Tool shaft of a 2 kW, 50,000 rpm spindle with the motor's rotor on it. Positions from the nose end, mm.
- Nose: ER11 collet (mouth 11, half angle 8 degrees), nut M14 x 0.75, shanks to 7; held by a spanner when tools are changed.
- Slinger, bore 14.2: 16.2 to 21.2.
- Nut M15 x 0.5: 21.2 to 33.5, its last 3 a 15.015 pilot.
- Front bearings, bore 15: 33.5 to 55.5; a 22.4 housing bore follows.
- Shrunk on from the rear: ring, bore 20, 63.7 to 69.7; rotor, bore 19, 74.5 to 144.5; ring, bore 18, 149.3 to 155.3.
- Housing bore 19: 159.5 to 168.5.
- Rear bearings, bore 10: 173 to 192; nut M10 x 0.75 to 201, its first 2.5 a 10.014 pilot. A lid closes at 202.5.
- Loads: 152 N sideways 16 ahead of the nose; 2.15 Nm.
- Seat runout 1 micron. 500 a year.

Three shrunk parts come on from the rear, so the shaft steps down 22, 20, 19, 18, 17 mm, and each part passes freely to its own seat. The seats are 0.025 mm oversize, so that the parts still grip when speed and heat open their bores.

The bar is stainless 420, bought quenched and tempered; only the nose is induction hardened, so the bearing threads never see heat after cutting. It is turned from both ends. Journals, seats and finally the taper are ground in one holding, with relief grooves for the wheel.

The 8.2 mm tool bore stops 24.5 mm in, ahead of the front bearings, so the journal there is solid. Two flats 12 mm apart and 3.5 mm wide take a thin spanner. Bending there is 152 x 31 / 133 = 35 MPa, counting only a 12 mm round with its 8.2 mm bore, so stiffness matters more than strength.

Both journals run on past the bearings to centre the nuts, which helps the balance.

The model, in OpenSCAD:

```openscad
// Shaft, along z with its nose first. z = 0 lies 22.5 behind the nose end; names in _X are stations on z.

$fn = 96;
eps = 0.01;

EDGE = 0.3;  // broken edge
LEAD = 0.5;  // lead-in of seats and spigots
SHRINK = 0.025;
END_GAP = 0.3;
FRONT_BORE = 15;
FRONT_W = 9;
REAR_BORE = 10;
REAR_W = 8;
FRONT_JOURNAL_D = FRONT_BORE + 0.005;  // middle of k5
REAR_JOURNAL_D = REAR_BORE + 0.004;
FRONT_SPACER = 4;
REAR_SPACER = 3;
FRONT_BEARING_X = 11;
FRONT_SHOULDER_X = FRONT_BEARING_X + 2 * FRONT_W + FRONT_SPACER;
REAR_BEARING_X = 150.5;
REAR_NUT_X = REAR_BEARING_X + 2 * REAR_W + REAR_SPACER;
STACK_L = 70;
STACK_X = 52;
ROTOR_BORE = 19;
END_RING_L = 4.5;
COLLAR_H = 3;
SHAFT_COLLAR_D = 22;
SUPPORT_X = 137;
SUPPORT_FLOOR = 9;
SLEEVE_X = SUPPORT_X + SUPPORT_FLOOR + END_GAP;
NOSE_X = -22.5;
NOSE_D = 14;
TAPER_MOUTH = 11;
TAPER_ANGLE = 8;
TOOL_BORE = 8.2;  // passes the largest shank
TOOL_BORE_END_X = 2;
TAPER_END_X = NOSE_X + (TAPER_MOUTH - TOOL_BORE) / 2 / tan(TAPER_ANGLE);
FLATS_AF = 12;
FLATS_X = -11;
FLATS_W = 3.5;
SLINGER_T = 3;
SLINGER_BORE = 14.2;
SLINGER_X = -COLLAR_H - END_GAP - SLINGER_T;
FRONT_THREAD_X = -1;
SHAFT_END_X = 179;
FRONT_PILOT = 3;  // the journals run on past the bearings and centre the nuts
REAR_PILOT = 2.5;
BALANCE_WEB = 6;
CAGE_ROOM = 0.3;  // at each end of the cage, which grows when warm
BALANCE_L = BALANCE_WEB + CAGE_ROOM + END_RING_L;  // the lip shrouds the cage's end ring and bears on the stack
BALANCE_BORE = ROTOR_BORE + 1;  // each part passes freely to a step of its own
REAR_BALANCE_BORE = ROTOR_BORE - 1;
ROTOR_STOP_X = STACK_X - BALANCE_L;
ROTOR_END_X = STACK_X + STACK_L + BALANCE_L;
SEAT_CONE = 1.5;  // leads from one step to the next
SHAFT_TAIL_D = 17;
REAR_SHOULDER_D = 14;

// reliefs: bottom diameter, from, width
NOSE_RELIEF = [NOSE_D - 1.2, -14, 1.7];
FRONT_THREAD_RELIEF = [FRONT_BORE - 0.8, FRONT_BEARING_X - FRONT_PILOT - 1.5, 1.5];
REAR_THREAD_RELIEF = [REAR_BORE - 1.2, REAR_NUT_X + REAR_PILOT - 0.3, 1.7];
FRONT_GRIND_RELIEF = [FRONT_BORE - 0.5, FRONT_SHOULDER_X - 1.5, 1.5];
RING_GRIND_RELIEF = [BALANCE_BORE - 0.5, ROTOR_STOP_X, 1];
REAR_GRIND_RELIEF = [REAR_BORE - 0.5, REAR_BEARING_X, 1.5];

SLINGER_SEAT = [SLINGER_BORE + SHRINK, SLINGER_X + LEAD, FRONT_THREAD_X];  // diameter, from, to
SHRINK_SEATS = [
    [BALANCE_BORE + SHRINK, ROTOR_STOP_X, ROTOR_STOP_X + BALANCE_WEB],
    [ROTOR_BORE + SHRINK, ROTOR_STOP_X + BALANCE_WEB + SEAT_CONE, STACK_X + STACK_L + 1],
    [REAR_BALANCE_BORE + SHRINK, STACK_X + STACK_L + 1 + SEAT_CONE, ROTOR_END_X]
];
FRONT_JOURNAL_X = FRONT_BEARING_X - FRONT_PILOT - 0.8;
REAR_JOURNAL_END_X = REAR_NUT_X + REAR_PILOT + 0.5;

// corners: diameter, station, chamfer if any
SHAFT_OUTSIDE = [
    [NOSE_D, NOSE_X, LEAD],
    [NOSE_D, SLINGER_X],
    [SLINGER_SEAT[0], SLINGER_SEAT[1]],
    [SLINGER_SEAT[0], SLINGER_SEAT[2]],
    [FRONT_BORE, FRONT_THREAD_X + 0.4],
    [FRONT_BORE, FRONT_JOURNAL_X],
    [FRONT_JOURNAL_D, FRONT_JOURNAL_X],
    [FRONT_JOURNAL_D, FRONT_SHOULDER_X],
    [SHAFT_COLLAR_D, FRONT_SHOULDER_X, 0.8],
    [SHAFT_COLLAR_D, ROTOR_STOP_X, 0.2],
    for (seat = SHRINK_SEATS, end = [1, 2]) [seat[0], seat[end]],
    [SHAFT_TAIL_D, ROTOR_END_X + SEAT_CONE],
    [SHAFT_TAIL_D, SLEEVE_X],
    [REAR_SHOULDER_D, SLEEVE_X + 1.5],
    [REAR_SHOULDER_D, REAR_BEARING_X, EDGE],
    [REAR_JOURNAL_D, REAR_BEARING_X],
    [REAR_JOURNAL_D, REAR_JOURNAL_END_X],
    [REAR_BORE, REAR_JOURNAL_END_X],
    [REAR_BORE, SHAFT_END_X, 0.6]
];
CENTRE_D = 3;  // 60 degree centre in the rear end

// The points [radius, z] of an outline with its chamfers cut.
function chamfered(corners) =
    let (points = [for (c = corners) [c[0] / 2, c[1]]], last = len(points) - 1)
    [for (i = [0 : last])
        let (here = points[i],
             before = i > 0 ? points[i - 1] : [0, here[1]],
             after = i < last ? points[i + 1] : [0, here[1]])
        each len(corners[i]) < 3
            ? [here]
            : [for (other = [before, after])
                here + (other - here) * corners[i][2] / norm(other - here)]
    ];

module outside_section() {
    polygon(concat([[0, NOSE_X]], chamfered(SHAFT_OUTSIDE), [[0, SHAFT_END_X]]));
}

module bore_section() {
    polygon([
        [-eps, NOSE_X - eps],
        [TAPER_MOUTH / 2 + eps * tan(TAPER_ANGLE), NOSE_X - eps],
        [TOOL_BORE / 2, TAPER_END_X],
        [TOOL_BORE / 2, TOOL_BORE_END_X],
        [-eps, TOOL_BORE_END_X]
    ]);
}

module centre_section() {
    tip = SHAFT_END_X - CENTRE_D / 2 / tan(30);
    polygon([
        [-eps, tip],
        [0, tip],
        [CENTRE_D / 2 + eps * tan(30), SHAFT_END_X + eps],
        [-eps, SHAFT_END_X + eps]
    ]);
}

// Grooves that are open toward the diameter reach.
module groove_section(grooves, reach) {
    for (g = grooves)
        translate([g[0] / 2, g[1]])
            square([(reach - g[0]) / 2 + eps, g[2]]);
}

// What a mill takes away beyond two flats, from z on.
module outside_flats(across, z, width) {
    for (turn = [0, 180])
        rotate([0, 0, turn])
            translate([across / 2, -across / 2, z])
                cube([across / 2, across, width]);
}

module shaft() {
    reliefs = [NOSE_RELIEF, FRONT_THREAD_RELIEF, FRONT_GRIND_RELIEF,
               RING_GRIND_RELIEF, REAR_GRIND_RELIEF, REAR_THREAD_RELIEF];
    difference() {
        rotate_extrude()
            difference() {
                outside_section();
                bore_section();
                groove_section(reliefs, SHAFT_COLLAR_D);
                centre_section();
            }
        outside_flats(FLATS_AF, FLATS_X, FLATS_W);
    }
}

shaft();
```
